This is the fixed half of a motor's five-way signal connector. Origin: centre of its flat seat on the motor; Z is outward, and the plug's cable leaves toward -Y.

- Seat 21 x 11 mm, with a lead opening from X -4.2 to 5.2 and Y -2.8 to 1.95. It narrows inward: 6 mm down it runs from X -3.4 to 4.95 and Y -2.55 to 1.1.
- M1.6 threads at (±8.8, 0) hold this part alone, by screws with low heads, 2.8 mm across and 0.8 mm high. M2 threads at (±8.3, ±3.3) take the plug's screws through it.
- Five 0.5 mm pins, 1.5 mm apart at Y 0.5, tips at Z 5.6. Their 0.9 mm crimp barrels enter from below.
- Plug nose: 7.9 x 2.2 mm round the pins, with a leg 1.9 mm wide at its -X end, reaching Y -1.6.
- Plug shell: rests at Z 2.7; its hollow is 10 mm wide, Y -3 to 2.8.
- Gaskets below and above: 12.6 x 8.4 mm outside, 1 mm thick and 1.1 mm wide.
- IP65 when mated; pins guarded when open; about 90 °C.
- 50,000 a year.

The part insulates, seals and guides, so it is one moulding in flame-retardant PA6-GF30. Its base is a 2.7 mm plate on the seat's outline.

Each face has a gasket groove 0.75 mm deep, which squeezes the 1 mm rubber by a quarter. The groove's inner wall is slightly larger than the gasket, so the stretched rubber stays in place during assembly.

A shroud with a 0.85 mm wall follows the nose's L-shape with 0.1 mm of play. It ends at 6.8 mm, 1.2 mm above the pins. It guards them, and turns away a reversed plug before metal touches. Outside it is 9.8 mm wide and fits the shell's hollow.

Below, a 1.4 mm boss enters the lead opening. It is 7.9 mm long, because the opening narrows: at the boss's tip it ends at X -4.01, which leaves 0.09 mm there. A boss 8.1 mm long would reach X -4.03 and foul the wall. The crimped pins go up through it against a 1 mm floor and are sealed with epoxy.

The M1.6 heads lie in pockets 1.1 mm deep, open to the sides, so they stay below the plug. The socket therefore remains fixed when the plug is taken off.

The part in build123d (millimetres):

```python
"""Encoder socket. Two screws of its own hold it; their heads lie in the side windows."""

from math import radians, tan
from types import SimpleNamespace
from build123d import *

MOULD_DRAFT = 1
SCREW_HOLE = 2.3
GASKET_GROOVE = 0.75
GASKET_W = 1.1
GASKET_HUG = 0.1
GROOVE_SIDE = 0.55
WELL_PLAY = 0.1
WELL_DRAFT = 0.6
SHROUD_T = 0.85
MOUTH = 0.3
TAIL_BOSS_H = 1.4
WELL_FLOOR = 1
PIN_PLAY = 0.1
SIGNAL_BASE = (21, 11, 2.7)
SIGNAL_BASE_R = 2
SIGNAL_BASE_EDGE = 0.2
SIGNAL_SCREWS = (16.6, 6.6)
SIGNAL_SHELL_H = 14.8
SIGNAL_WALL = 1.2
SIDE_WINDOW = (1.6, 3.4, 1.1)
SIGNAL_GASKET, SIGNAL_BOSS, SIGNAL_FIX_X, SIGNAL_FIX_HEAD = (12.6, 8.4), (7.9, 2.4), 8.8, (2.8, 0.8)
SIGNAL_WAYS = 5
SIGNAL_PITCH = 1.5
SIGNAL_ROW_Y = 0.5
CLEARANCE = {1.6: 1.8, 2.5: 2.9, 3: 3.4}
UP = (Align.CENTER, Align.CENTER, Align.MIN)


def slope(angle):
    return tan(radians(angle))


def grid(across, along, x=0, y=0):
    return [(x + i * across / 2, y + j * along / 2) for i in (-1, 1) for j in (-1, 1)]


def row(ways, pitch, y):
    return [((k - (ways - 1) / 2) * pitch, y) for k in range(ways)]


SIGNAL_FIXINGS = [(-SIGNAL_FIX_X, 0), (SIGNAL_FIX_X, 0)]
SIGNAL_MATE = SimpleNamespace(contacts=row(SIGNAL_WAYS, SIGNAL_PITCH, SIGNAL_ROW_Y), row_y=SIGNAL_ROW_Y, pin=0.5, barrel=0.9, room=(10, -3, 2.8), nose=(7.9, 2.2), key=(1.9, -1.6),
                              floor=SIGNAL_BASE[2], nose_z=2.9, pin_top=5.6, shroud=6.8, head_z=7, key_top=7.8, core_z=9.2, top=10.4, ceiling=SIGNAL_SHELL_H - SIGNAL_WALL)


def frame(size, outside=0, inside=0):
    """The outline of a gasket; with both its walls moved outward, that of its groove."""
    with BuildSketch() as outline:
        RectangleRounded(size[0] + 2 * outside, size[1] + 2 * outside, 2 + outside)
        RectangleRounded(size[0] - 2 * (GASKET_W - inside), size[1] - 2 * (GASKET_W - inside), 2 - GASKET_W + inside, mode=Mode.SUBTRACT)
    return outline.sketch


def nose_outline(mate, z, grow=0):
    """The section of a plug's nose at height z: the row of contacts, with a leg on one side as its key."""
    (wide, deep), (leg, leg_y) = mate.nose, mate.key
    left, right, rear, front = -wide / 2 - grow, wide / 2 + grow, mate.row_y + deep / 2 + grow, mate.row_y - deep / 2 - grow
    notch = Vector(leg - wide / 2 + grow, front)
    with BuildSketch(Plane.XY.offset(z)) as outline:
        Polygon((left, leg_y - grow), (notch.X, leg_y - grow), notch, (right, front), (right, rear), (left, rear), align=None)
        fillet(outline.vertices().sort_by_distance(notch)[1:], 0.6 + min(grow, 0.3))
    return outline.sketch


def nose_form(mate, *levels):
    """A body through the nose's section, grown at each (height, amount)."""
    with BuildPart() as form:
        loft([nose_outline(mate, z, grow) for z, grow in levels], ruled=True)
    return form.part


def socket_body(base, corner, edge, seal, boss, mate):
    """A flanged socket with a gasket groove on each face and a boss that enters the motor.

    Its shroud stands above the pins: it guards them, and guides the plug's nose before they meet.
    """
    wide, deep, high = base
    lean, wall = (mate.shroud - high) * slope(WELL_DRAFT), WELL_PLAY + SHROUD_T
    with BuildPart() as socket:
        with BuildSketch():
            RectangleRounded(wide, deep, corner)
        extrude(amount=high, taper=MOULD_DRAFT)
        fillet(socket.edges().group_by(Axis.Z)[-1], edge)
        for z in (0, high - GASKET_GROOVE):
            extrude(Pos(Z=z) * frame(seal, GROOVE_SIDE, GASKET_HUG), amount=GASKET_GROOVE, mode=Mode.SUBTRACT)
        with BuildSketch():
            with Locations((0, mate.row_y)):
                RectangleRounded(*boss, boss[1] / 2 - 0.1)
        extrude(amount=-TAIL_BOSS_H, taper=MOULD_DRAFT)
        add(nose_form(mate, (high, wall), (mate.shroud, wall - lean)))
        add(nose_form(mate, (high, WELL_PLAY), (mate.shroud - 2 * MOUTH, WELL_PLAY + lean), (mate.shroud, WELL_PLAY + lean + MOUTH)), mode=Mode.SUBTRACT)
        with Locations(*[(x, y, -TAIL_BOSS_H) for x, y in mate.contacts]):  # the crimped pins go in from below, and are sealed in with epoxy
            Cylinder((mate.barrel + PIN_PLAY) / 2, TAIL_BOSS_H + high - WELL_FLOOR, align=UP, mode=Mode.SUBTRACT)
            Cylinder((mate.pin + PIN_PLAY) / 2, TAIL_BOSS_H + high, align=UP, mode=Mode.SUBTRACT)
    return socket.part


with BuildPart() as socket:
    add(socket_body(SIGNAL_BASE, SIGNAL_BASE_R, SIGNAL_BASE_EDGE, SIGNAL_GASKET, SIGNAL_BOSS, SIGNAL_MATE))
    with Locations(*grid(*SIGNAL_SCREWS)):
        Hole(SCREW_HOLE / 2)
    with Locations(*SIGNAL_FIXINGS):
        Hole(CLEARANCE[1.6] / 2)
    with BuildSketch(Plane.XY.offset(SIGNAL_BASE[2])):
        with PolarLocations(SIGNAL_FIX_X + 1.5, 2):
            RectangleRounded(SIGNAL_FIX_HEAD[0] + 3.2, SIDE_WINDOW[1], 1.4)
    extrude(amount=-SIDE_WINDOW[2], mode=Mode.SUBTRACT)

result = socket.part
```
